The free end of a robot vacuum's main brush needs a piece that closes its tube and carries it in a bearing. Drive comes in at the other end, so no torque passes here.

Measure outward from the end face of the ABS tube, which is 25.4 mm outside and 21.4 mm inside. The bearing is a 684 (4 x 9 x 4 mm); its inner ring, 5.6 mm across, spans 4.5 to 8.5 mm. A fixed cap holds the outer ring. The cap begins at 3.5 mm with a disc of 30.4 mm, and is closed from 10 mm on.

The brush turns at 1,300 rpm amid hair and dust, and hair must not creep into the bearing. When a cord jams it, this end can see 10 N sideways. 200,000 a year.

One ABS moulding can be plug, hair guard and journal, and ABS glues well to the ABS tube.

A hollow spigot, 21.34 mm across and 7 mm long, enters the tube with 0.06 mm of play for the glue. Its inside corner is rounded. Outside, the rounding sits in a groove sunk 0.6 mm into the flange, so the tube still seats flat.

The flange is 2 mm thick and 30.4 mm across, the same as the cap's disc. Only 1.5 mm is left between them, and hair has to cross all that radius to reach the bearing.

A 5.6 mm shoulder touches the inner ring alone. The journal is 4.04 mm, a light press fit, and tapers toward its end to lead the ring on. A jam load of 10 N at 2 mm from the shoulder gives 20 N mm, or about 3 MPa in a 4 mm journal. The core hole from inside stops before it.

CAD program (CadQuery, mm):

```python
"""Roller end plug. Heights count outward from the flange's outer face; the tube's end face is at z = -2."""

from math import radians, tan
import cadquery as cq

DRAFT = 1.0
LOW_DRAFT = 0.6
CORNER = 1.0
TIGHT = 0.04
CORE_D = 25.4
CORE_WALL = 2
PLUG_GROOVE = 1.2


def prism(d, z0, z1, draft=DRAFT):
    """The disc at height z0, drawn to z1; it narrows on the way by the draft."""
    return cq.Workplane("XY", origin=(0, 0, z0)).circle(d / 2).extrude(z1 - z0, taper=draft)


def cored(d, mouth, end):
    """Holes that tapered pins leave in a moulding."""
    return prism(d, mouth, end, LOW_DRAFT)


def roller_plug():
    """Closes the core; its flange keeps hair off the bearing. The spigot's root is rounded in a groove, so that the core still seats on the flange."""
    spigot, groove = CORE_D / 2 - CORE_WALL - 0.03, PLUG_GROOVE / 2
    inner, end = spigot - 1.8, 7 * tan(radians(LOW_DRAFT))
    flange = CORE_D / 2 + 2.5
    return (
        cq.Workplane("XZ")
        .moveTo(0, -2)
        .lineTo(inner - end, -2)
        .lineTo(inner, -9)
        .lineTo(spigot - end, -9)
        .lineTo(spigot, -2)
        .threePointArc((spigot + groove, -2 + groove), (spigot + 2 * groove, -2))
        .lineTo(flange, -2)
        .lineTo(flange, 0)
        .lineTo(0, 0)
        .close()
        .revolve(360, (0, 0, 0), (0, 1, 0))
        .edges("%CIRCLE")
        .filter(lambda e: abs(e.radius() - (inner - end)) < 1e-3)
        .fillet(CORNER)
    )


result = (
    roller_plug()
    .union(prism(5.6, 0, 2.5))
    .union(prism(4 + TIGHT, 2.5, 5.3, 0))
    .union(prism(4 + TIGHT, 5.3, 7, 4))
    .cut(cored(2, -2, 1.5))
)
```
